Please design the shaft of a direct-drive gimbal motor. Two go in each drone, 60 a year, and the roll axis is the hard case: a camera yoke hangs off the shaft's end.

From the rotor's middle, plus to the output: the magnet ring, bore 40 and 18 long, is bonded on at -9 to 9, and the stator round it has a 51 mm bore. Bearings are 25 x 37 x 7 at 13 to 20, and 12 x 28 x 8 at -21 to -13; a spring pushes the rear one forwards. The driven plate bolts to a face at 28 with four M3 screws on an 8.5 mm radius, and has an 8 mm centre hole. An encoder reads a magnet, 6 across and 2.5 thick, flush with the rear end at -26.5.

At 3 g the front bearing sees 33 N m and 170 N. No leads pass through.

With no leads to pass, the shaft can be solid. I choose 7075-T6 over steel because a steel end would short-circuit the encoder magnet, and weight counts. Both journals, the rotor's seat and the magnet's pocket are turned in one chucking, so they run true together.

The bearings are 33.5 mm apart, so 33 N m puts about 1 kN on the rear one. Just behind the rotor the shaft is 15 mm thick, and the moment there is 1 kN x 8 mm = 8 N m, or 24 MPa. The 25 mm front journal sees about the same.

The rotor slides on from the rear to a 43 mm collar, which passes inside the stator. Shoulders at -13 and 13 carry the spring's push from one inner ring to the other.

The front journal runs on to the output face, which gives the plate a 24 mm seat inside the chamfer. Four M3 holes are threaded 8.5 mm deep, and a 7.9 mm pilot centres the plate.

The model, in CadQuery:

```python
"""Motor shaft."""

import cadquery as cq

ROTOR_BORE = 40
ROTOR_L = 18
UNIT_FLOOR = 13
FRONT_BEARING = (25, 37, 7)
REAR_BEARING = (12, 28, 8)
UNIT_OUT, UNIT_PILOT, UNIT_SCREWS, UNIT_TAP, SHAFT_END = 28, 8, 8.5, (8.5, 10.5), -26.5
MAGNET = (6, 2.5)


def revolved(profile):
    """A round piece, revolved about Z from (radius, z) points."""
    return cq.Workplane("XZ").polyline(profile).close().revolve(360, (0, 0, 0), (0, 1, 0))


def tapped(diameter, pitch, thread, drilled):
    """A blind tapped hole, down from z = 0."""
    core = (diameter - pitch) / 2
    return revolved([(0, 0), (diameter / 2, 0), (diameter / 2, -thread), (core, -thread), (core, -drilled), (0, -drilled - 0.6 * core)])


ROTOR_SEAT = ROTOR_BORE / 2 - 0.015
UNIT_SHAFT_PROFILE = [
    (0, SHAFT_END + MAGNET[1]), (MAGNET[0] / 2 + 0.05, SHAFT_END + MAGNET[1]), (MAGNET[0] / 2 + 0.05, SHAFT_END), (REAR_BEARING[0] / 2 - 0.5, SHAFT_END),
    (REAR_BEARING[0] / 2, SHAFT_END + 0.5), (REAR_BEARING[0] / 2, -UNIT_FLOOR), (7.5, -UNIT_FLOOR), (7.5, -ROTOR_L / 2), (ROTOR_SEAT - 0.5, -ROTOR_L / 2),
    (ROTOR_SEAT, -ROTOR_L / 2 + 0.5), (ROTOR_SEAT, ROTOR_L / 2), (21.5, ROTOR_L / 2), (21.5, ROTOR_L / 2 + 1.5), (14, ROTOR_L / 2 + 1.5), (14, UNIT_FLOOR),
    (FRONT_BEARING[0] / 2, UNIT_FLOOR), (FRONT_BEARING[0] / 2, UNIT_OUT - 0.5), (FRONT_BEARING[0] / 2 - 0.5, UNIT_OUT), (UNIT_PILOT / 2 - 0.05, UNIT_OUT),
    (UNIT_PILOT / 2 - 0.05, UNIT_OUT + 2), (UNIT_PILOT / 2 - 0.55, UNIT_OUT + 2.5), (0, UNIT_OUT + 2.5)]

hole = tapped(3, 0.5, *UNIT_TAP).val()
holes = (
    cq.Workplane("XY", origin=(0, 0, UNIT_OUT))
    .polarArray(UNIT_SCREWS, 45, 360, 4)
    .eachpoint(lambda loc: hole.moved(loc), useLocalCoordinates=True)
)
shaft = revolved(UNIT_SHAFT_PROFILE).cut(holes)

result = shaft
```
